- Small shelf inside the end plate of a linear module. The sliding end of a clear cover strip rests on it.
- Datums: the end plate's inner face, the centreline, and the module's underside.
- End plate: two clear holes for M4 screws coming from outside, 15 each side, at height 60.
- Strip: 49 wide, underside at height 66. Two M4 screws come down through it, 6 from the end plate and 9 each side.
- A screw shaft turns nearby. It ends 13.5 from the end plate and reaches height 52.
- Load: the strip, and now and then a hand pressing with some 50 N.
- 300 a year, indoors.

Four threads meet in this block from two directions, and keeping them apart sets its size.

It is milled from 6061-T6 square bar to 10 x 39 x 12 mm. The end-plate screws use the full 10 mm as thread. The strip's screws enter from above, 7.5 mm of thread and 9 mm of drilling, which leaves 3 mm of floor. Side by side, the two kinds of hole are 6 mm apart between centres, with 2 mm of metal between them.

The 39 mm width carries most of the strip, so an edge pressed by hand overhangs only 5 mm. The 10 mm depth stops 3.5 mm short of the turning shaft.

Two screws 30 mm apart keep the shelf level. With one, it could turn and lift a side of the strip.

CAD program (build123d, mm):

```python
"""Strip seat. Its origin lies on the end plate, at the base's underside."""

from build123d import *

TAP_DRILL = {3: 2.5, 4: 3.3, 5: 4.2, 6: 5, 8: 7}
UNDER_TAP = 1.5  # drilled on past a blind thread
STRIP_Z = 66
BASE_L = 336
STRIP_SEAT_L, STRIP_SEAT_W, STRIP_SEAT_H = 10, 39, 12
SEAT_SCREWS = [(side * 15, STRIP_Z - STRIP_SEAT_H / 2) for side in (-1, 1)]
STRIP_SCREW_XS, STRIP_SCREW_Y, STRIP_THREAD = (9, 330), 9, 7.5
DOWN = (Align.CENTER, Align.CENTER, Align.MAX)
TO_PX = Rot(0, 90, 0)


def drilled(d, depth):
    """A hole down from each of the current locations."""
    Cylinder(d / 2, depth, align=DOWN, mode=Mode.SUBTRACT)


def tapped(d, depth, blind=True):
    drilled(d, depth)
    if blind:
        drilled(TAP_DRILL[d], depth + UNDER_TAP)


def across(x, spots, way=TO_PX):
    """Places on a face square to x, from (y, z)."""
    return [Pos(x, y, z) * way for y, z in spots]


with BuildPart() as seat:
    with Locations((0, 0, STRIP_Z)):
        Box(STRIP_SEAT_L, STRIP_SEAT_W, STRIP_SEAT_H, align=(Align.MAX, Align.CENTER, Align.MAX))
    with Locations(*across(0, SEAT_SCREWS)):
        tapped(4, STRIP_SEAT_L, blind=False)
    with Locations(*[(STRIP_SCREW_XS[1] - BASE_L, side * STRIP_SCREW_Y, STRIP_Z) for side in (-1, 1)]):
        tapped(4, STRIP_THREAD)

result = seat.part
```
